Please design the moving blade for one pole of a 100 A switch. Each switch has three, which makes 9,000 a year.

Positions are along the blade from its pivot axis. One stationary contact grips it at the axis, 9 each way, and stays closed on it through the 50° swing. A second receives it edge-on, from 45 to 63. Both have sprung wings 3 mm apart that press about 32 N a side. Between 14.5 and 24 the blade is held in a moulded thermoset rotor and must never work loose there.

If the far contact welds, the operator can tear it free with 330 N, acting at 54 across the blade's edge. The contacts are greased; the blade must slide without scoring and keep a low contact resistance.

Copper ETP, 3 mm thick to suit the wings, blanked in a die and silvered on all faces. At 9,000 a year the die pays, and a flat part needs no bending. The die does leave a burr, which would score the wings as the blade slides in edge-on, so the blanks are tumbled until all edges are smooth and rounded about 0.2 mm, and only then silvered.

The blade is 16 wide. Its pivot end is a full 8 mm radius about the axis, so the width within the first contact hardly changes as it turns. The other end reaches 63, the far side of the second contact, and has 2 mm corner radii.

A 3 mm hole at 19.25, the middle of the moulded length, lets the resin run through and key it. That leaves 13 x 3 = 39 mm², or 2.6 A/mm², the highest in the blade.

Tearing a weld bends it edgewise where it leaves the rotor: 330 N x 30 mm over 128 mm³ is 77 MPa, so half-hard strip is wanted, not annealed.

The part in CadQuery (millimetres):

```python
"""Blade."""

import cadquery as cq

BAR_T = 3
BLADE_W = 16
BLADE_L = 63
YOKE = (14.5, 24)

half = BLADE_W / 2
blade = (
    cq.Workplane("XY")
    .moveTo(0, -half)
    .lineTo(BLADE_L, -half)
    .lineTo(BLADE_L, half)
    .lineTo(0, half)
    .threePointArc((-half, 0), (0, -half))
    .close()
    .moveTo(sum(YOKE) / 2, 0)  # the rotor's resin keys through it
    .circle(1.5)
    .extrude(BAR_T / 2, both=True)
    .edges("|Z and >X")
    .fillet(2)
)

result = blade
```
